- Shares air from one hose among five tubes, inside a low housing on the wrist.
- Datum: x across the wrist, y toward the fingers, z = 0 at the level of all tube centres.
- Four silicone tubes, 4 mm bore and 7 mm outside, leave toward +y at x -25, -8.3, 8.3 and 25.
- A fifth leaves toward -y at x -25. The supply hose, 4 mm bore and 6 mm outside, enters from -y at x 25.
- Housing: floor at z -4.4, ceiling at z 7.7, x within ±35, y from -17 to 19. Screw posts 5 mm across stand at x ±16.6, y 18 and -12.
- Air: +1 to -0.6 bar, up to 4 L/min. Every way at least 2 mm clear. No digit should starve another.
- It can't be reached in use, so it must stay tight for life.
- 20,000 a year.

To feed five lines evenly, the chamber should be much wider than its outlets. Inside it is 58 x 5 mm and 7.5 mm deep. The cover's spigot takes 0.8 mm of that depth, which leaves about 33 mm² across the flow. The five outlets, 2.5 mm at their tips, come to 25 mm² together.

I mould it in PP as an open trough with 1.5 mm walls. A separate cover is hot-plate welded on to the rim, so there is no gasket to age. At 1 bar a long wall spanning 7.5 mm sees about 2 N/mm², which is little for PP.

The six barbs grow out of the long sides, with a 5.2 mm crest that stretches a 4 mm bore by 30%. They are 8 mm long, and their tubes pass between the screw posts. The mould parts at the barbs' centre level, and a slide on each side cores their bores, which narrow slightly inward so that the pins draw.

The part in build123d (millimetres):

```python
"""Manifold."""

from build123d import *

DRAFT, PIN_DRAFT = 1, 0.6
ROOT_R = 0.5  # in inside corners
TUBE_BARB = (4.4, 5.2, 3.8, 8)  # shank, crest, tip, length; for a 4 mm bore
BARB_CONE, BARB_LAND = 3.5, 0.4
AIR_D = 2.5
WALL = 1.8
PORT_Z = 6.2
OUTLETS = {"index": -25, "middle": -8.3, "ring": 8.3, "little": 25}
REAR_X = 25  # the thumb's line leaves on the left, the supply enters on the right
MANIFOLD_L = 61
MANIFOLD_W = 8
MANIFOLD_H = 9
MANIFOLD_WALL = 1.5
TURNED = Rot(0, 0, 180)


def turned(points):
    with BuildPart() as part:
        with BuildSketch():
            Polygon(*points, align=None)
        revolve(axis=Axis.Y)
    return part.part


def barb(sizes, start, cone=BARB_CONE):
    """Half outline of a barb that stands out from y = start."""
    shank, crest, tip, length = sizes
    back = start + length - cone
    return [(shank / 2, start), (shank / 2, back), (crest / 2, back), (crest / 2, back + BARB_LAND), (tip / 2, start + length)]


def spout(start):
    """A tube barb that grows out of a wall at y = start."""
    return turned([(0, start - 1), (TUBE_BARB[0] / 2, start - 1), *barb(TUBE_BARB, start)[1:], (0, start + TUBE_BARB[3])])


def air_way(start):
    """The cored bore of a spout, from y = 0 to the barb's tip."""
    with BuildPart() as part:
        with BuildSketch(Plane.XZ.offset(-start - TUBE_BARB[3])):
            Circle(AIR_D / 2)
        extrude(amount=start + TUBE_BARB[3], taper=PIN_DRAFT)
    return part.part


MANIFOLD_TOP = WALL + MANIFOLD_H
SPOUTS = {**{f: Pos(x, 0, 0) for f, x in OUTLETS.items()}, "thumb": Pos(-REAR_X, 0, 0) * TURNED, "supply": Pos(REAR_X, 0, 0) * TURNED}
MANIFOLD_LOW, MANIFOLD_RIM = WALL - PORT_Z, MANIFOLD_TOP - PORT_Z


def manifold_room():
    with BuildPart() as part:
        with BuildSketch(Plane.XY.offset(MANIFOLD_RIM)):
            RectangleRounded(MANIFOLD_L - 2 * MANIFOLD_WALL, MANIFOLD_W - 2 * MANIFOLD_WALL, 1)
        extrude(amount=MANIFOLD_WALL - MANIFOLD_H, taper=DRAFT)
        fillet(part.faces().sort_by(Axis.Z)[0].edges(), ROOT_R)
    return part.part


with BuildPart() as part:
    for height in (MANIFOLD_RIM, MANIFOLD_LOW):
        with BuildSketch():
            RectangleRounded(MANIFOLD_L, MANIFOLD_W, 2.5)
        extrude(amount=height, taper=DRAFT)
    with Locations(*SPOUTS.values()):
        add(spout(MANIFOLD_W / 2))
    add(manifold_room(), mode=Mode.SUBTRACT)
    with Locations(*SPOUTS.values()):
        add(air_way(MANIFOLD_W / 2), mode=Mode.SUBTRACT)

result = part.part
```
